- Carries twelve magnets on a generator's shaft, closes their magnetic circuit and passes their torque to the shaft.
- Datum: shaft axis and the core's front face, which meets a 24 mm shaft collar. A circlip's groove begins 29.25 mm behind it.
- Shaft seat: 22.03 mm, with a 6 x 6 x 20 key whose top is 13.5 mm from the axis.
- Magnets: 29 long, 5 thick, flat base 20 wide, flanks leaning in at 15°. Their bases lie 39.3 mm from the axis, every 30°, on 0.15 mm of glue. Poles alternate, 0.49 mWb each.
- The stator's bore clears the crowns by 0.7 mm. A magnet whose glue fails must not touch it.
- Torque: up to 45 N m, at up to 1,200 rpm.
- Sealed housing, -40 to about 100 °C.
- At most 0.6 kg.
- 4,000 a year. Stamping each stator leaves 58 spare discs, 90 mm across and 0.5 thick.

The stator's spare discs are M400-50A electrical steel, and 58 of them stack to the magnets' 29 mm. I stamp the core from these and interlock the laminations, so the material is nearly free. The core is 84 mm across, which fits the 90 mm disc.

Each magnet slides endways into a dovetail groove with 0.08 mm of play a side. If the glue fails, the 15° flanks stop it after 0.08 / tan 15° = 0.3 mm, inside the 0.7 mm gap.

Half of a pole's flux runs each way through the rim. At the magnets' edges, where it carries most, 6.8 mm of steel sees 0.000245 / (0.0068 x 0.029) = 1.2 T before leakage, short of saturation.

Inside the rim, six 3 mm spokes replace a solid web. The windows save about 0.5 kg and leave 0.5 kg.

The bore is honed to 22 mm for a 0.03 mm press fit, and a keyway backs it up.

CAD program (CadQuery, mm):

```python
"""Rotor core. Stamped from the middle of the stator's laminations: a rim with a dovetail groove for each magnet, spokes and a keyed hub.

The shaft's axis is z, and z = 0 is the middle of the core's length: its front face lies at z = 14.5.
"""

import math
import cadquery as cq

STACK = 29
STATOR_BORE = 90
POLES = 12
AIR_GAP = 0.7
MAGNET_WIDE = 20
MAGNET_THICK = 5
MAGNET_EDGE = 0.2
DOVETAIL, MAGNET_GROOVE, MAGNET_PLAY = 15, 1.8, 0.08  # without its glue a tile could rise by under half the air gap, and the field would centre it lengthwise
GLUE_LINE = 0.15  # thick and tough enough for the unlike growth of magnet and steel: about 11 MPa at the corners, 60 K from the cure
ROTOR_RIM, ROTOR_HUB_D, SPOKES, SPOKE_WIDE, SPOKE_FILLET = 5.5, 34, 6, 3, 3
CORE_SEAT_D = 22
KEY_WIDE = 6
KEYWAY_HUB = 2.8
KEYWAY_PLAY = 0.1
MAGNET_SEAT = STATOR_BORE / 2 - AIR_GAP - MAGNET_THICK


def tan(degrees):
    return math.tan(math.radians(degrees))


def dovetail(wide):
    """So wide on the y axis, and narrowing toward +x to well beyond a magnet's crown."""
    high = 2 * MAGNET_THICK
    top = wide / 2 - high * tan(DOVETAIL)
    section = cq.Workplane("XY").polyline([(0, -wide / 2), (high, -top), (high, top), (0, wide / 2)]).close()
    return section.extrude(STACK).val()


stock = 0

floor, wide = MAGNET_SEAT - GLUE_LINE, MAGNET_WIDE + 2 * (MAGNET_PLAY + GLUE_LINE * tan(DOVETAIL))
groove = dovetail(wide)
grooves = cq.Workplane("XY").polarArray(floor, 0, 360, POLES).eachpoint(lambda loc: groove.moved(loc), True)

# the spokes start inside the hub and end in the rim
spokes = (
    cq.Workplane("XY")
    .polarArray(floor * 2 / 3, 0, 360, SPOKES)
    .rect(floor * 2 / 3, SPOKE_WIDE)
    .extrude(STACK)
)
windows = (
    cq.Workplane("XY")
    .circle(floor - ROTOR_RIM)
    .circle(ROTOR_HUB_D / 2)
    .extrude(STACK)
    .cut(spokes)
    .edges("|Z")
    .fillet(SPOKE_FILLET)
)

seat = cq.Workplane("XY").circle(CORE_SEAT_D / 2 - stock).extrude(STACK)
keyway = cq.Workplane("XY").box(
    CORE_SEAT_D / 2 + KEYWAY_HUB, KEY_WIDE + KEYWAY_PLAY, STACK, centered=(False, True, False)
)

core = (
    cq.Workplane("XY")
    .circle(math.hypot(floor + MAGNET_GROOVE, wide / 2 - MAGNET_GROOVE * tan(DOVETAIL)))
    .extrude(STACK)
    .cut(grooves)
    .edges("|Z")
    .fillet(MAGNET_EDGE)
    .cut(windows)
    .cut(seat)
    .cut(keyway)
)

result = core.translate((0, 0, -STACK / 2))
```
